Two curved straps overlap behind the wearer's neck, and a pinion draws them together to tighten a face shield's headband; this is the inner one, on the right. From the centre of their curve, with x along the pinion's axis, it runs between a floor at 73.2 mm radius and the outer strap at 75.1 mm, and between guides 27.4 mm apart; the pinion has teeth at 6.28 mm pitch, a pitch radius of 6 mm and a tip radius of 7.8 mm, must drive this strap from below its axis, and moves it 20.5 mm in and 27.5 mm out. At its other end it lies outside the headband's right arm, which is 1.5 mm thick there, and turns on a 16.8 mm eyelet with a 17.8 mm ridge, seated 40 mm along x, 59 mm to the right and 4 mm up and facing 54.5° from x, which leaves it 1.6 mm of thickness; it pulls with 70 N, and 100,000 are made a year.

The strap must be thin, tough and springy, so it is moulded in PA6, already curved. With 1.9 mm between floor and neighbour, 1.5 mm of thickness leaves 0.2 mm on each side. It is 27 mm wide.

A long slot surrounds the pinion, with rack teeth along its lower edge only. The upper edge stays 8.1 mm from the axis, clear of the 7.8 mm tooth tips. The slot's closed ends limit the travel. Beside it, webs of 5.4 x 1.5 mm remain. Even one alone carries 70 N at 8.6 MPa. The worst case for a rack tooth, 70 N at its very tip, gives about 42 MPa at its 4.9 mm root.

The far end steps inward into a flat eye, 34 mm across with a 17 mm hole, so the eyelet's ridge snaps through with 0.4 mm of overlap all round. Its seat falls away from the hole, so that the joint can rock a little.

The part in FreeCAD (millimetres):

```python
"""Right nape strap."""

from math import degrees, pi, radians, sin, tan
import FreeCAD as App
import Part
from FreeCAD import Vector

PLAY = 0.2
THROUGH = 150  # reach of a cut that goes right through
STRAP_T = 1.5
NAPE_R, STRAP_W = 75, 27
INNER_R = NAPE_R - PLAY / 2 - STRAP_T
NAPE_SHIFT, NAPE_SKEW = 4.5, 2.5  # the left eye is stepped outward and the right one inward, so that the other strap's tip passes it
EYE_ANGLE, EYE_LEAD, EYE_RISE, EYE_D, EYE_RING_D, EYE_RING_H = 52, 4, 4, 34, 27, 0.8
EYE_PLAY, EYE_NECK, STEP_T, STEP_W = 0.3, 45.5, 2, 15  # the strap ends so many degrees from the pinion, in a step inward to the eye
EYE_SEAT = STRAP_T + EYE_PLAY  # from the inside of the arm
ARM_R = 72.8
EYELET_HOLE_D = 17
TAKE_IN, LET_OUT = 20.5, 27.5  # each strap: the girth inside the sweatband goes from 570 down to 529 and up to 625
RACK_ANGLE = degrees((LET_OUT - TAKE_IN) / 2 / NAPE_R)  # from the pinion to the middle of a rack
TIP_LAND, TIP_R = 4.5, 8
MODULE, TEETH, PRESSURE_ANGLE, BACKLASH = 2, 6, 30, 0.7  # stub teeth
PITCH_R = MODULE * TEETH / 2
PINION_R = 7.8
RACK_TIP = 4.5
RACK_ROOT = 8.1

ORIGIN, Z_AXIS = Vector(0, 0, 0), Vector(0, 0, 1)


def on_eye(side):
    """The middle of an arm's eye, on its inside: z outward."""
    return (
        App.Placement(ORIGIN, App.Rotation(Z_AXIS, side * EYE_ANGLE))
        * App.Placement(Vector(ARM_R, side * EYE_LEAD, EYE_RISE), App.Rotation(Vector(0, 1, 0), 90))
    )


STRAP_OFFSET = App.Placement(Vector(0, NAPE_SHIFT, 0), App.Rotation(Z_AXIS, -NAPE_SKEW))


def strap_eye(side):
    """An arm's eye as the strap sees it."""
    return STRAP_OFFSET.inverse() * on_eye(side)


side = 1
radius = INNER_R

middle, pitch = radius + STRAP_T / 2, pi * MODULE
eye, rim, ring, web, top = strap_eye(side), EYE_D / 2, EYE_RING_D / 2, EYE_SEAT + STRAP_T, EYE_SEAT + STRAP_T + EYE_RING_H
tip = -side * degrees((LET_OUT + PINION_R + TIP_LAND) / middle)
tooth = pitch / 2 - BACKLASH + 2 * (RACK_ROOT - PITCH_R) * tan(radians(PRESSURE_ANGLE))
runs = [(k - 0.5) * pitch for k in range(-round(LET_OUT / pitch), round(TAKE_IN / pitch) + 2)]


def across(run):
    """Where a point so far from the pinion toward the eye lies, seen square to the rack."""
    return side * middle * sin(run / middle + radians(RACK_ANGLE))


# the eye's rim, carried on to the strap
step = (
    Part.makeCylinder(rim, 2 * top, Vector(0, 0, -top))
    .cut(Part.makeCylinder(rim - STEP_T, 2 * top, Vector(0, 0, -top)))
    .common(Part.makeBox(STEP_W, EYE_D, 2 * top, Vector(EYE_RISE - STEP_W / 2, -side * rim - EYE_D / 2, -top)))
)
step.Placement = eye
step = step.cut(Part.makeCylinder(radius, 2 * EYE_D, Vector(0, 0, -EYE_D)))

start, end = sorted((tip, side * EYE_NECK))
section = Part.makePolygon([
    Vector(radius, 0, -STRAP_W / 2),
    Vector(radius + STRAP_T, 0, -STRAP_W / 2),
    Vector(radius + STRAP_T, 0, STRAP_W / 2),
    Vector(radius, 0, STRAP_W / 2),
    Vector(radius, 0, -STRAP_W / 2),
])
strap = Part.Face(section).revolve(ORIGIN, Z_AXIS, end - start).rotated(ORIGIN, Z_AXIS, start)
corners = [edge for edge in strap.Edges if abs(edge.Length - STRAP_T) < 1e-4]
strap = strap.makeFillet(TIP_R, corners)

# The eye is a shallow dish, let into the strap's end; its seat falls away from the hole, so that the joint can rock
profile = [
    (EYELET_HOLE_D / 2, EYE_SEAT), (ring, EYE_SEAT + EYE_PLAY), (rim, web), (rim, top),
    (ring + EYE_RING_H, top), (ring - EYE_RING_H, web), (EYELET_HOLE_D / 2, web),
]
outline = Part.makePolygon([Vector(r, 0, z) for r, z in profile + profile[:1]])
dish = Part.Face(outline).revolve(ORIGIN, Z_AXIS, 360)
dish.Placement = eye

above = Part.makeBox(2 * THROUGH, 2 * THROUGH, THROUGH, Vector(-THROUGH, -THROUGH, top))
above.Placement = eye
well = Part.makeCylinder(rim - STEP_T, EYE_D, Vector(0, 0, -EYE_D / 2))
well.Placement = eye
strap = strap.cut(above).cut(well).fuse(step).fuse(dish)

half = abs(across(TAKE_IN + PINION_R + 2 * PLAY)) - RACK_ROOT
a, b = Vector(0, -half, -RACK_ROOT), Vector(0, half, -RACK_ROOT)
c, d = Vector(0, half, RACK_ROOT), Vector(0, -half, RACK_ROOT)
slot = Part.Wire([
    Part.LineSegment(a, b).toShape(),
    Part.Arc(b, Vector(0, half + RACK_ROOT, 0), c).toShape(),
    Part.LineSegment(c, d).toShape(),
    Part.Arc(d, Vector(0, -half - RACK_ROOT, 0), a).toShape(),
])
rack = Part.Face(slot).extrude(Vector(THROUGH, 0, 0))

crest = tooth - 2 * (RACK_ROOT - RACK_TIP) * tan(radians(PRESSURE_ANGLE))
for run in runs:
    y = across(run)
    flanks = Part.makePolygon([
        Vector(0, y - tooth / 2, -side * RACK_ROOT),
        Vector(0, y + tooth / 2, -side * RACK_ROOT),
        Vector(0, y + crest / 2, -side * RACK_TIP),
        Vector(0, y - crest / 2, -side * RACK_TIP),
        Vector(0, y - tooth / 2, -side * RACK_ROOT),
    ])
    rack = rack.cut(Part.Face(flanks).extrude(Vector(THROUGH, 0, 0)))

strap = strap.cut(rack.rotated(ORIGIN, Z_AXIS, -side * RACK_ANGLE))

result = strap.removeSplitter()
Part.show(result)
```
